- Keeps a bench cabinet from sliding and from scratching the bench, and lifts it 10 to 15 mm so that fingers get under it.
- Load: 55 N each with the cabinet full, 110 N if it rocks on two.
- Datum: the screw's axis and the cabinet's flat underside.
- Screw: 4.2 x 16 mm tapping, pan head 8 mm across and 3.5 mm high, on a washer 9 mm across and 0.8 mm thick. It enters a blind hole that begins 3 mm above the underside and is 13.5 mm deep. It must never reach the hole's end.
- The cabinet's nearest edge is 18 mm from the axis.
- Wiped with water and detergent; 5 to 40 °C.
- 12,000 a year.

Grip and a soft tread ask for rubber. EPDM stands water and detergent, and compression moulding suits a small round block in these numbers.

- The foot is 12 mm high and tapers from 21 mm at the cabinet to 17 mm at the bench, so it leaves the mould easily.
- The screw clamps a web 3 mm thick. Its tip then ends 4.3 mm short of the hole's end. Even if the web were crushed flat, 1.3 mm would remain.
- Washer and head sit in a recess 9.5 mm wide. The head stays 4.7 mm above the bench, so metal never touches it.
- The tread is a ring of about 65 mm² inside the rounded edge: 55 / 65 = 0.8 MPa, and twice that when the cabinet rocks.

The part in FreeCAD (millimetres):

```python
"""Foot, with its tread on z = 0 and the cabinet's underside at z = 12; the screw's axis is z."""

import FreeCAD as App
import Part
from FreeCAD import Vector

FOOT_H, FOOT_D, FOOT_TIP_D = 12, 21, 17
FOOT_WEB = 3
FOOT_HOLE = 4.5
FOOT_RECESS = 9.5

foot = Part.makeCone(FOOT_TIP_D / 2, FOOT_D / 2, FOOT_H)
foot = foot.makeFillet(2, [e for e in foot.Edges if abs(e.CenterOfMass.z) < 1e-4])

recess = Part.makeCone(FOOT_RECESS / 2 + 0.3, FOOT_RECESS / 2, FOOT_H - FOOT_WEB)
hole = Part.makeCylinder(FOOT_HOLE / 2, FOOT_H + 1, Vector(0, 0, 0))
foot = foot.cut(recess).cut(hole)

result = foot
Part.show(result)
```
